This shell houses the electronics of a sealed battery equalizer that lies on a shelf or battery lid. Datum: centre of the underside, x along the box, z up.
- It carries a board 118 x 56 x 1.6 mm with its upper face at z = 6.6. Parts on that face reach z = 24.6. The face is bare for 2.5 mm from the long edges at x = -28, 0 and 28, and from the short edges at y = ±22.
- Eight leads, 2.9 mm across, leave through the -y side at z = 21, in pairs 5.4 mm apart centred on x = ±14 and ±42.
- With the board in and the shell upturned, liquid resin is poured to 0.5 mm short of the underside. None may leak out along the leads.
- Outside limit: 140 x 70 x 30 mm. The top takes a flat label, 80 x 25 mm.
- Damp surroundings; the surface reaches about 80 °C.
- 30,000 a year.

Resin closes the underside, so I need no lid: one injection moulding in flame-retardant ABS, open below. The parts' 24.6 mm, 0.4 mm of clearance and a 2 mm roof make it 27 mm high. Outside it is 124 x 62 mm, with an even 2 mm wall and 1° of draft inside and out.

Ten ribs run down from the roof to z = 6.6 and meet the board on its bare spots. They are 1.5 mm thick at the roof and taper 0.6° a side. From each, a 1.1 mm guide runs 3.5 mm on past the board's edge with 0.15 mm of play, so the board locates itself.

The leads get holes, because notches from the rim would be 21 mm deep and would drain the resin. Each hole narrows from 3.2 mm outside to a 2.7 mm lip, 0.8 mm long, at the inner face. The lip squeezes the jacket by 0.2 mm. All eight holes face one way, so a single slide forms them.

CAD program (CadQuery, mm):

```python
"""Case."""

import math
import cadquery as cq

CASE_L, CASE_W, CASE_H, CORNER_R, EDGE_R = 124, 62, 27, 2.5, 0.8
WALL, INSIDE_R, DRAFT, FINE_DRAFT = 2, 0.5, 1, 0.6
RIB_T, RIB_OUT, END_RIB_Y = 1.5, 3.5, 22  # ribs that the board lies on
GUIDE_T, GUIDE_H, GUIDE_PLAY = 1.1, 3.5, 0.15  # the ribs run on past the board's edges and locate it
CHANNELS, PITCH = 4, 28
CHANNEL_X = [(k - (CHANNELS - 1) / 2) * PITCH for k in range(CHANNELS)]
LEAD_GAP = 5.4
LEAD_Z = 21
LEAD_HOLE, LEAD_MOUTH, LEAD_LIP = 2.7, 3.2, 0.8  # a lip in each hole squeezes the lead's jacket and keeps the liquid resin in
LEAD_X = [x + side * LEAD_GAP / 2 for x in CHANNEL_X for side in (1, -1)]  # red, black, red, ...
BOARD_L = 118
BOARD_W = 56
BOARD_T = 1.6
BOARD_Z = 5


def case_room():
    """The hollow of the case, open underneath, less its ribs"""
    outline = cq.Sketch().rect(CASE_L - 2 * WALL, CASE_W - 2 * WALL).vertices().fillet(WALL / 2)
    room = cq.Workplane("XY").placeSketch(outline).extrude(CASE_H - WALL, taper=DRAFT)

    rib_plane = cq.Workplane("XY", origin=(0, 0, CASE_H - WALL))
    rib_h = CASE_H - WALL - BOARD_Z - BOARD_T
    side_ribs = (
        rib_plane.rarray(PITCH, CASE_W - 2 * WALL, CHANNELS - 1, 2)
        .rect(RIB_T, 2 * RIB_OUT)
        .extrude(-rib_h, taper=FINE_DRAFT)
    )
    end_ribs = (
        rib_plane.rarray(CASE_L - 2 * WALL, 2 * END_RIB_Y, 2, 2)
        .rect(2 * RIB_OUT, RIB_T)
        .extrude(-rib_h, taper=FINE_DRAFT)
    )

    guide_plane = cq.Workplane("XY", origin=(0, 0, BOARD_Z + BOARD_T))
    side_guides = (
        guide_plane.rarray(PITCH, BOARD_W + 2 * GUIDE_PLAY + WALL, CHANNELS - 1, 2)
        .rect(GUIDE_T, WALL)
        .extrude(-GUIDE_H, taper=DRAFT)
    )
    end_guides = (
        guide_plane.rarray(BOARD_L + 2 * GUIDE_PLAY + WALL, 2 * END_RIB_Y, 2, 2)
        .rect(WALL, GUIDE_T)
        .extrude(-GUIDE_H, taper=DRAFT)
    )

    return (
        room.cut(side_ribs)
        .cut(end_ribs)
        .cut(side_guides)
        .cut(end_guides)
        .edges(">Z")
        .fillet(INSIDE_R)
    )


def case_outside():
    outline = cq.Sketch().rect(CASE_L, CASE_W).vertices().fillet(CORNER_R)
    return (
        cq.Workplane("XY")
        .placeSketch(outline)
        .extrude(CASE_H, taper=DRAFT)
        .edges(">Z")
        .fillet(EDGE_R)
    )


def lead_holes():
    """Each narrows from its mouth to the lip at the wall's inner face."""
    mouth = CASE_W / 2 - LEAD_Z * math.tan(math.radians(DRAFT))
    hole = (
        cq.Workplane("XY")
        .polyline([
            (0, -WALL),
            (LEAD_MOUTH / 2, -WALL),
            (LEAD_MOUTH / 2, 0),
            (LEAD_HOLE / 2, WALL - LEAD_LIP),
            (LEAD_HOLE / 2, 2 * WALL),
            (0, 2 * WALL),
        ])
        .close()
        .revolve(360, (0, 0, 0), (0, 1, 0))
        .val()
    )
    return (
        cq.Workplane("XY", origin=(0, -mouth, LEAD_Z))
        .pushPoints([(x, 0) for x in LEAD_X])
        .eachpoint(lambda loc: hole.moved(loc), True)
    )


result = case_outside().cut(case_room()).cut(lead_holes())
```
